The mast of a reach truck rolls forward and back along channels in the truck's legs. Rollers carry its weight; this part stops it from rattling sideways and takes the thrust in bends.

- It sits on the flat outer face of a 20 mm steel cheek, which may be drilled and tapped. The cheek's upper edge is 25 mm above the middle of the running face.
- It runs on the steel edge of the channel's upper lip, 20 mm high, nominally 9 mm from the cheek.
- Welding makes that distance vary. Shims of about 0.8 mm behind the part are to leave 0.2 mm of play.
- Worst thrust on one part, in a bend with full load: about 8 kN. Sliding speed 0.1 m/s, stroke 590 mm, greased, dusty.
- It must be replaceable when worn.
- Four per truck, 600 a year.

Slow, greased sliding on bare steel under shock calls for bronze; I use phosphor bronze, so that the cheap part wears and not the leg. Each pad is sawn from flat bar and milled to 64 x 24 x 8 mm, with 3 mm corners.

The thickness follows from the gap: 9 - 0.8 - 0.2 = 8 mm. The height of 24 mm covers the 20 mm lip with 2 mm over on each side, so the whole lip bears even if the heights differ a little.

Two countersunk M6 screws, 36 mm apart, hold pad and shim from the front. Their heads lie 1 mm below the face, and that is the wear allowance before steel would touch steel.

Lip contact is 64 x 20 mm less the two head recesses, about 900 mm². At 8 kN that is 9 MPa, modest for greased bronze at this speed.

CAD program (build123d, mm):

```python
"""Side pad."""

from build123d import *

X, Y, Z = Vector(1, 0, 0), Vector(0, 1, 0), Vector(0, 0, 1)
ADD = Mode.ADD
CUT = Mode.SUBTRACT
CLEAR = {3: 3.4, 4: 4.5, 5: 5.5, 6: 6.6, 8: 9, 10: 11, 12: 13.5, 16: 17.5, 20: 22}
PAD_SCREWS = (-18, 18)
PAD_T = 8
PAD_SINK = 1


def at(point, up=Z, x=None):
    """A place: its z axis points up, its x axis along x."""
    up = Vector(up)
    return Plane(Vector(point), x_dir=x or (Y if abs(up.X) > 0.9 else X - up * up.X), z_dir=up).location


def box_points(a0, a1, b0, b1, radius=0):
    return [(a, b, radius) if radius else (a, b) for a, b in ((a0, b0), (a1, b0), (a1, b1), (a0, b1))]


def outline(plane, points):
    """A polygon; a third number rounds that corner."""
    with BuildSketch(plane) as shape:
        Polygon(*[p[:2] for p in points], align=None)
        for p in points:
            if len(p) > 2:
                fillet(shape.vertices().sort_by_distance((p[0], p[1], 0))[0], p[2])
    return shape.sketch


def raised(plane, points, start, end, mode=ADD):
    extrude(outline(plane.offset(start), points), end - start, dir=plane.z_dir, mode=mode)


def upward(points, z0, z1, mode=ADD):
    """Extrudes an outline in x, y."""
    raised(Plane.XY, points, z0, z1, mode)


def block(x0, x1, y0, y1, z0, z1, radius=0, mode=ADD):
    upward(box_points(x0, x1, y0, y1, radius), z0, z1, mode)


def sink(points, out, section):
    tool = Solid.revolve(Face(Wire.make_polygon([(r, 0, z) for r, z in section])), 360, Axis.Z)
    add([at(p, out) * tool for p in points], mode=CUT)


def countersunk(points, out, d, depth, below=0):
    head, r = 1.12 * d + below, CLEAR[d] / 2
    sink(points, out, [(0, 0), (head, 0), (r, r - head), (r, -depth), (0, -depth)])


with BuildPart() as part:
    block(-32, 32, -12, 12, 0, PAD_T, 3)
    countersunk([(u, 0, PAD_T) for u in PAD_SCREWS], Z, 6, PAD_T, PAD_SINK)  # the heads lie below what wears

result = part.part
```
